A thin plastic canopy covers the electronics of a spraying drone, and rain must not get in under its rim. The rim is a regular hexagon, 275 mm across its outer flats with corners rounded to 12 mm, its edge is 1.8 mm thick, and it stops 2.5 mm above a flat deck that extends at least 138 mm from the centre on every side. Only six screws hold the canopy, 112 mm from the centre at the middle of each side, so that more than about 40 N round the whole rim would bend it and open gaps; it is taken off for repairs, and 150 gaskets are needed a year.

The force allowed is small, so softness comes first. Very soft closed-cell EPDM foam (ASTM D1056 grade 2A0) needs at most 14 kPa for a quarter of its thickness. The rim's edge covers about 950 × 1.8 = 1,700 mm², so that squeeze takes 24 N in the foam right under it. The foam beside so narrow an edge is drawn down too, which about doubles the force, to 48 N. A firmer foam would lift the canopy between its screws.

The gasket is 4 mm thick, and the rim sinks 1.5 mm into it. That is one and a half times a quarter and takes at least 48 × 1.5 = 72 N in the firmest foam of this grade, well over the limit of 40 N. The grade alone is therefore not enough: the foam ordered must need at most 5 kPa for a quarter of its thickness, which brings the force down to about 72 × 5 / 14 = 26 N. Foam stiffens as it is pressed, so the limit of 40 N is still to be tested. If the rim bows up by half a millimetre between screws, a quarter of the thickness is still pressed.

It is a hexagon 276 mm across flats, as far out as the deck surely reaches, with a band 7 mm wide. The rim runs 0.5 mm inside its outer edge. Corners are rounded to 10 mm. One closed ring cut from sheet has no joints that could leak.

CAD program (CadQuery, mm):

```python
"""Canopy gasket. Very soft closed-cell EPDM (ASTM D1056 2A0, but 5 kPa at most for a quarter of its thickness), into which the canopy's rim sinks."""

import math
import cadquery as cq

DECK_R = 138
GASKET_T = 4
GASKET_W = 7


def hexagon(side, slant):
    """Pointed to the front, with its two side edges and its four slanted edges so far from the middle."""
    front = slant / math.cos(math.radians(30))
    y = front - side * math.tan(math.radians(30))
    points = [(0, -front), (side, -y), (side, y), (0, front), (-side, y), (-side, -y)]
    return cq.Workplane("XY").polyline(points).close()


opening = (
    hexagon(DECK_R - GASKET_W, DECK_R - GASKET_W)
    .extrude(GASKET_T)
    .edges("|Z")
    .fillet(10 - GASKET_W)
)
gasket = hexagon(DECK_R, DECK_R).extrude(GASKET_T).edges("|Z").fillet(10).cut(opening)

result = gasket
```
